Staff switch a robot cart on, charge it and change its fuses through a window in its rear shell. This part holds those fittings behind the window. Positions are x from the centreline and height above the chassis plate.

- Charging socket, 16 mm thread: -36, 50.
- Main switch, 22 mm thread: 0, 35.
- Fuse holders, 15 mm thread: 36, 35 and -36, 20.
- Fixing: two M4 threads in the chassis plate at x ±56, 18 mm ahead of the fittings' outer mounting face.
- The window is 116 mm wide, and its top is 65 mm above the plate. No wiring may show beside or above the fittings.
- Free space: 150 mm wide, and 83 mm high, up to a distance sensor in the rear shell.
- Pulling the charger's plug: 50 N.
- Indoors, handled daily, 100 a year.

An upright face and a foot are all this needs, so it is one sheet with one bend. 5052-H32 bends cleanly at an inside radius equal to its 2 mm thickness, and 2 mm lies within reach of all the fittings' nuts.

The face is 130 mm wide and 73 mm high. That overlaps the window by 7 mm at each side and 8 mm above, which hides the wiring. The foot is 28 mm deep and points inward, so its screws are reached from above before the cart is closed.

The plug pulls 50 N at a height of 50 mm: 2.5 N m. Across the foot at its two screw holes the modulus is about 81 mm³, so the stress is some 31 MPa.

The fittings' holes are 0.3 mm over their threads. Holes and outline are laser cut in the flat, and the part is then tumbled, bent and anodised black.

The model, in CadQuery:

```python
"""Service panel. z = 0 is the top of the chassis plate; y runs toward the cart's rear, and the fittings' outer mounting face is y = 300."""

import cadquery as cq

SIDES = (-1, 1)
CLEAR = {3: 3.4, 4: 4.5, 5: 5.5, 6: 6.6, 8: 9}  # clearance holes


def pairs(*points):
    """Each point on the left and on the right."""
    return [(side * x, *rest) for x, *rest in points for side in SIDES]


CASTOR_H = 100
CHASSIS_Z = CASTOR_H
CHASSIS_T = 5
FLOOR_Z = CHASSIS_Z + CHASSIS_T
SHEET_T = 2  # bent brackets
SERVICE_Y, SERVICE_Z, SERVICE_W = 300, 140, 130
SERVICE_SCREWS = pairs((56, 282))
SOCKET_AT, SWITCH_AT, FUSES_AT = (-36, SERVICE_Z + 15), (0, SERVICE_Z), [(36, SERVICE_Z), (-36, SERVICE_Z - 15)]  # x, and height above the ground
SOCKET_D, SWITCH_D, FUSE_D = 16, 22, 15  # their threads
SERVICE_TOP = SERVICE_Z + 38 - FLOOR_Z
BEND = 2 * SHEET_T  # outside radius; the inside radius is one thickness


def facing_front(y):
    """A workplane at y whose x and y are the part's x and z; it extrudes toward the cart's front."""
    return cq.Workplane("XZ", origin=(0, y, 0))


panel = (
    cq.Workplane("YZ")
    .moveTo(SERVICE_Y - 28, 0)
    .lineTo(SERVICE_Y - BEND, 0)
    .tangentArcPoint((SERVICE_Y, BEND), relative=False)
    .lineTo(SERVICE_Y, SERVICE_TOP)
    .lineTo(SERVICE_Y - SHEET_T, SERVICE_TOP)
    .lineTo(SERVICE_Y - SHEET_T, BEND)
    .tangentArcPoint((SERVICE_Y - BEND, SHEET_T), relative=False)
    .lineTo(SERVICE_Y - 28, SHEET_T)
    .close()
    .extrude(SERVICE_W / 2, both=True)
)

panel = (
    panel.copyWorkplane(cq.Workplane("XY"))
    .pushPoints(SERVICE_SCREWS)
    .circle(CLEAR[4] / 2)
    .cutBlind(SHEET_T)
)

for d, places in ((SOCKET_D, [SOCKET_AT]), (SWITCH_D, [SWITCH_AT]), (FUSE_D, FUSES_AT)):
    panel = (
        panel.copyWorkplane(facing_front(SERVICE_Y))
        .pushPoints([(x, z - FLOOR_Z) for x, z in places])
        .circle((d + 0.3) / 2)
        .cutBlind(SHEET_T)
    )

result = panel
```
